Design the deck of a ball shooter that pupils bolt together. Two identical pieces lie in line; 20,000 a year. A 40 mm ball of 2.7 g rolls across the top.

All fastenings are M3. Datum: front fastening row on the midline, x rearward, y across, in mm. The rear piece's datum lies 80 behind the front one's.

Front piece:
- wall: x 0 and 50, y -45 and -55
- wings: x 20 and 30, y ±55
- nose: x 0, y ±15
- servo posts: x 10 and 60, y 35 and 45
- guide posts: (0, -5), (70, -25)
- grip: x 60, y ±15 and ±25
- splice: x 70, y ±55

Rear piece:
- guide posts: (0, 0), (10, 0), (20, 0), (10, -25), (0, 25)
- chute: x 10 and 20, y ±15; it brings in 1.2 N m of bending
- grip: x 70, y ±15 and ±25
- shelf: x 70, y ±35
- splice: x 0 and 10, y ±55

There is no budget for moulds.

One piece has to serve both places, so I don't drill two patterns. All the fastenings fall on a 10 mm grid of 8 by 12 holes, except the three guide posts on the midline. An extra row along the midline catches those, and there is another across the middle.

The plate is 1.6 mm FR4 laminate, drilled and routed, which needs no mould. Holes are 3.2 mm for M3. A ball of 20 mm radius sinks only 0.06 mm into one, so it rolls on.

The outline runs 4.25 mm beyond the outer holes, giving 78.5 x 118.5 mm. With the next plate's first row 10 mm on, that leaves a 1.5 mm gap at the splice. Corners are rounded to 2 mm.

The chute's 1.2 N m crosses a row of 13 holes. The laminate left there is 76.9 mm wide, so its section modulus is 33 mm³ and the stress averages 37 MPa, low for this laminate.

The part in FreeCAD (millimetres):

```python
"""Deck plate. The origin is in the middle of its underside, 35 mm behind the brief's datum."""

import FreeCAD as App
import Part
from FreeCAD import Vector

PITCH = 10  # hole grid; plates have an extra row on each middle line
HOLE = 3.2  # for M3
PLATE = 1.6  # circuit-board laminate
BORDER = 8.5  # a plate is so much longer and wider than its field of holes
CORNER = 2
DECK_GRID = (8, 12)


def row(count, pitch=PITCH):
    """Places of a row of holes about its middle."""
    return [(k - (count - 1) / 2) * pitch for k in range(count)]


grid = DECK_GRID
corner = CORNER
middle_rows = True

xs, ys = (sorted({*row(count), *[0] * middle_rows}) for count in grid)
length, width = 2 * xs[-1] + BORDER, 2 * ys[-1] + BORDER
plate = Part.makeBox(length, width, PLATE, Vector(-length / 2, -width / 2, 0))
plate = plate.makeFillet(corner, [e for e in plate.Edges if e.BoundBox.ZLength > PLATE / 2])
holes = [Part.makeCylinder(HOLE / 2, PLATE + 2, Vector(x, y, -1)) for x in xs for y in ys]
plate = plate.cut(Part.makeCompound(holes))

result = plate
Part.show(result)
```
